- Covers the underside of a game tray's floor, which is the outside of the case when it is folded.
- It is glued on a 6 mm MDF core of 281.5 x 463 mm. The core's other face carries veneer 0.6 mm thick: walnut, with inlays of oak and black-dyed maple over nearly a third of its area.
- A walnut frame surrounds the floor. Its opening is 274.5 x 456 mm, and its groove, 4 mm deep, takes the floor's edge.
- A sheet can slide 1 mm in the press. No bare core may show afterwards, and nothing may stick out past the core.
- The floor must stay flat between 30 and 65 % humidity.

Veneer on one face only would bend the core whenever the humidity changes. This sheet therefore balances the other face: the same 0.6 mm, in walnut like over two thirds of that face, and with its grain laid the same way as the walnut there. The oak and maple inlays move a little differently, so the balance is close, not exact. Walnut also matches the frame around the sheet.

The outline sits between two limits. At 279.5 x 461 mm it ends 1 mm inside the core's edge all round, and reaches 2.5 mm beyond the frame's opening. If it slides 1 mm in the press, it comes just level with the core on one side and still has 1.5 mm hidden in the groove on the other. Nobody has to trim it afterwards.

It is laser-cut as a plain rectangle, pressed on together with the other face, and sanded.

The part in FreeCAD (millimetres):

```python
"""Outer veneer."""

import FreeCAD as App
import Part
from FreeCAD import Vector

TRAY_W = 298.5
TRAY_L = 480
WALL = 12
INNER_W, INNER_L = TRAY_W - 2 * WALL, TRAY_L - 2 * WALL
VENEER = 0.6
GROOVE_DEPTH = 4
GROOVE_ROOM = 0.5
VENEER_SLIP = 1  # a veneer may swell or slide this far in the press, and still ends on the core and inside the groove
PANEL = (INNER_W + 2 * (GROOVE_DEPTH - GROOVE_ROOM), INNER_L + 2 * (GROOVE_DEPTH - GROOVE_ROOM))
VENEER_W, VENEER_L = [size - 2 * VENEER_SLIP for size in PANEL]


result = Part.makeBox(VENEER_W, VENEER_L, VENEER, Vector(-VENEER_W / 2, -VENEER_L / 2, 0))
Part.show(result)
```
